Needed: 6,000 a year of the part that closes the rear of a fan-cooled motor and centres the rotor's rear bearing. Positions are from the frame's rear face, positive toward the fan.

The frame has a 94 mm bore in a tube 101 mm across; cooling fins stand outside the tube, and air must flow past this part into them. Four M4 tie bolts pull the motor together on a 111 mm circle, at 45° to the flats. The bearing is 32 mm across and lies from -3 to 7. A wave washer behind it needs a room 2 mm deep and pushes with an estimated 55 N. The bearing must slide as the shaft warms and grows.

The 12 mm shaft passes through to a fan that starts at 14. A fan cover is held by four M3 screws at 4 mm, 14 mm either side of the centre line on two opposite sides; its inner faces there are 55.3 mm from the axis. Dust and oil mist, 40 °C.

The bearing must be true to the frame's bore, yet the loads are light. I die-cast the shield in A380, coat it, then turn the spigot, the frame face and the bearing seat.

- The spigot is 93.96 mm across and enters the frame by 3 mm, so it centres with 0.04 mm of play.
- The seat is bored to 32.02 mm, which lets the outer ring slide. Its floor is at 9 mm and leaves the washer its 2 mm.
- The plate is round, 101 mm like the frame's tube, with four arms 11 mm wide out to the tie bolts. A square plate would cover the mouths of the fin gaps.
- The web is 3 mm thick, and the hub has 4 mm of wall round the seat.
- The hub ends at 12 mm, 2 mm before the fan. Its shaft hole narrows to 13 mm, a gap of 0.5 mm all round.
- Four pads, 8 mm high, reach out to the fan cover and give its screws 8.5 mm of thread.

The part in build123d (millimetres):

```python
"""Rear shield."""

from math import cos, hypot, radians, sin, tan
from build123d import *

STOCK = 0.5
CORE_DRAFT = 2.5
BREAK = 0.5
LEAD_IN = 1
LEAD_ANGLE = 30
SLIP = 0.01
CLEAR = {3: 3.4, 4: 4.5, 5: 5.5}
BEARINGS = {"6008": (40, 68, 15), "6200": (10, 30, 9), "6201-2RS": (12, 32, 10), "6202-2RS": (15, 35, 11)}
OUT_BRG, LAY_BRG, REAR_BRG, FRONT_BRG = BEARINGS.values()
WALL = 3.5
FLATS = 108
TUBE_D = 101
RIB_W = 10
REAR_BORE = 94
TIE_CIRCLE = 111
FLANGE_T = 6
SPIGOT_H = 3
SPIGOT_PLAY = 0.04
REAR_BRG_Z, WAVE_H, REAR_HUB, PAD_H = -3, 2, 12, 8  # from the frame's rear face
FAN_Z = 14
PLASTIC = 2
COWL = 115
COWL_DRAFT = 3
COWL_SCREW = (14, 4)
SHORT_THREAD = 8.5


def slope(angle):
    return tan(radians(angle))


def polar(r, angle):
    return r * cos(radians(angle)), r * sin(radians(angle))


TIE_BOLTS = [polar(TIE_CIRCLE / 2, a) for a in range(45, 360, 90)]
COWL_SCREWS = [Rot(0, 0, a) * Pos(COWL / 2 - COWL_SCREW[1] * slope(COWL_DRAFT), side * COWL_SCREW[0], COWL_SCREW[1]) * Rot(0, 90 - COWL_DRAFT, 0)
               for a in (0, 180) for side in (-1, 1)]


def turned(profile):
    with BuildPart() as part:
        with BuildSketch(Plane.XZ):
            Polygon(*profile, align=None)
        revolve(axis=Axis.Z)
    return part.part


def ring(bore, d, z0, z1):
    return turned([(bore / 2, z0), (d / 2, z0), (d / 2, z1), (bore / 2, z1)])


def seat_profile(d, mouth, floor):
    """A bore for a bearing or seal, with its lead-in."""
    return [(d / 2 + LEAD_IN * slope(LEAD_ANGLE), mouth), (d / 2, mouth + (LEAD_IN if floor > mouth else -LEAD_IN)), (d / 2, floor)]


def seat_bore(d, mouth, floor):
    return blank(seat_profile(d, mouth, floor))


def drafted(d, tip, root, angle=CORE_DRAFT, radius=0):
    """A cast boss or core pin, d across at its tip."""
    with BuildPart() as part:
        add(turned([(0, tip), (d / 2, tip), (d / 2 + abs(tip - root) * slope(angle), root), (0, root)]))
        if radius:
            fillet(part.edges().filter_by(GeomType.CIRCLE).sort_by(SortBy.RADIUS)[0], radius)
    return part.part


def tap_drill(d, depth):
    """Core diameter and drilled depth of a blind ISO coarse thread."""
    pitch = {3: 0.5, 4: 0.7, 5: 0.8, 6: 1}[d]
    return d - pitch, depth + 2 * pitch


def drilled(d, depth):
    return turned([(0, 0), (d / 2, 0), (d / 2, -depth), (0, -depth - d / 2 * slope(31))])


def tapped(d, depth):
    return drilled(*tap_drill(d, depth)) + ring(0, d, -depth, 0.5)


def blank(outline, bore=0):
    z0, z1, r = outline[0][1], outline[-1][1], bore / 2
    return turned(outline + ([(r + BREAK, z1), (r, z1 - BREAK), (r, z0 + BREAK), (r + BREAK, z0)] if bore else [(0, z1), (0, z0)]))


POCKET_END, SHAFT_HOLE = REAR_BRG_Z + REAR_BRG[2] + WAVE_H, 13


def rear_shield_casting():
    with BuildPart() as shield:
        with BuildSketch(Plane.XY.offset(-STOCK)) as plate:
            Circle(TUBE_D / 2)
            for angle in (45, 135):
                SlotCenterToCenter(TIE_CIRCLE, RIB_W + 1, rotation=angle)
            fillet([v for v in plate.vertices() if hypot(v.X, v.Y) < TUBE_D / 2 + 0.1 and abs(v.Y) > 1], 2)
        extrude(amount=FLANGE_T + STOCK, taper=2)
        with BuildSketch(Plane.XY.offset(-STOCK)):
            with GridLocations(COWL - 2 * PLASTIC - 12, 2 * COWL_SCREW[0], 2, 2):
                RectangleRounded(12, 8, 1)
        extrude(amount=PAD_H + STOCK, taper=COWL_DRAFT)
        add(drafted(REAR_BORE + 2 * STOCK, -SPIGOT_H, 0))
        add(drafted(REAR_BORE - 2 * WALL, FLANGE_T - 3, -SPIGOT_H, 4, 1.5), mode=Mode.SUBTRACT)
        add(drafted(REAR_BRG[1] + 8, REAR_BRG_Z - 1 - STOCK, FLANGE_T - 1))
        add(drafted(REAR_BRG[1] + 8, REAR_HUB, FLANGE_T - 1))
        add(drafted(REAR_BRG[1] - 1.8, POCKET_END - STOCK, REAR_BRG_Z - 2), mode=Mode.SUBTRACT)
        add(drafted(SHAFT_HOLE, REAR_HUB, 0, 4), mode=Mode.SUBTRACT)
    return shield.part


spigot = (REAR_BORE - SPIGOT_PLAY) / 2
with BuildPart() as shield:
    add(rear_shield_casting())
    add(blank([(spigot - 1, REAR_BRG_Z - 1), (spigot - 1, -SPIGOT_H - BREAK), (spigot, BREAK - SPIGOT_H), (spigot, 0), (FLATS, 0), (FLATS, FAN_Z)]),
        mode=Mode.INTERSECT)
    add(seat_bore(REAR_BRG[1] + 2 * SLIP, REAR_BRG_Z - 1, POCKET_END), mode=Mode.SUBTRACT)
    with Locations(TIE_BOLTS):
        Hole(CLEAR[4] / 2)
    with Locations([place * Pos(0, 0, -PLASTIC) for place in COWL_SCREWS]):
        add(tapped(3, SHORT_THREAD), mode=Mode.SUBTRACT)

result = shield.part
```
